Eight of these hold the two deck plates of a spraying drone 46 mm apart near the deck's edge, which makes 400 a year. From below, an M3 countersunk screw 10 mm long comes through a 3 mm plate, and from above an M3 button screw 8 mm long comes through a 2 mm plate, both on the part's axis through 3.4 mm holes and each pulling with about 1 kN. The nearest neighbour is the flank of an arm clamp, 5.3 mm from that axis, and the surroundings are damp, with constant vibration from the rotors.

Length is what matters here, because eight of them set the gap between the plates. Turning from 6 mm 6061 bar faces both ends square to the axis and makes 46 mm easy to hold.

At 6 mm diameter the part clears the arm clamp by 2.3 mm. Each end bears on the plate round a 3.4 mm hole, an area of 19 mm², so 1 kN presses with about 52 MPa. That is well below the alloy's yield of about 276 MPa.

Both ends are tapped M3 to 9 mm, with the drilled hole 2 mm deeper. The lower screw reaches 7 mm in and the upper one 6 mm, so neither bottoms before it clamps. The middle 24 mm stays solid. Both ends are alike, so it goes in either way up.

The model, in FreeCAD:

```python
"""Deck spacer."""

import FreeCAD as App
import Part
from FreeCAD import Vector

PITCH = {3: 0.5, 4: 0.7, 5: 0.8, 6: 1}
DECK_GAP = 46
SPACER_D = 6
END_TAP = 9
Z = Vector(0, 0, 1)


def tapped(body, size, mouth, way, depth):
    """A blind thread, and its drilled hole four pitches deeper."""
    thread = Part.makeCylinder(size / 2, depth, mouth, way)
    drill = Part.makeCylinder((size - PITCH[size]) / 2, depth + 4 * PITCH[size], mouth, way)
    return body.cut(thread).cut(drill)


length = DECK_GAP

pillar = Part.makeCylinder(SPACER_D / 2, length)
pillar = tapped(pillar, 3, Vector(0, 0, 0), Z, END_TAP)
pillar = tapped(pillar, 3, Vector(0, 0, length), Z * -1, END_TAP)

result = pillar
Part.show(result)
```
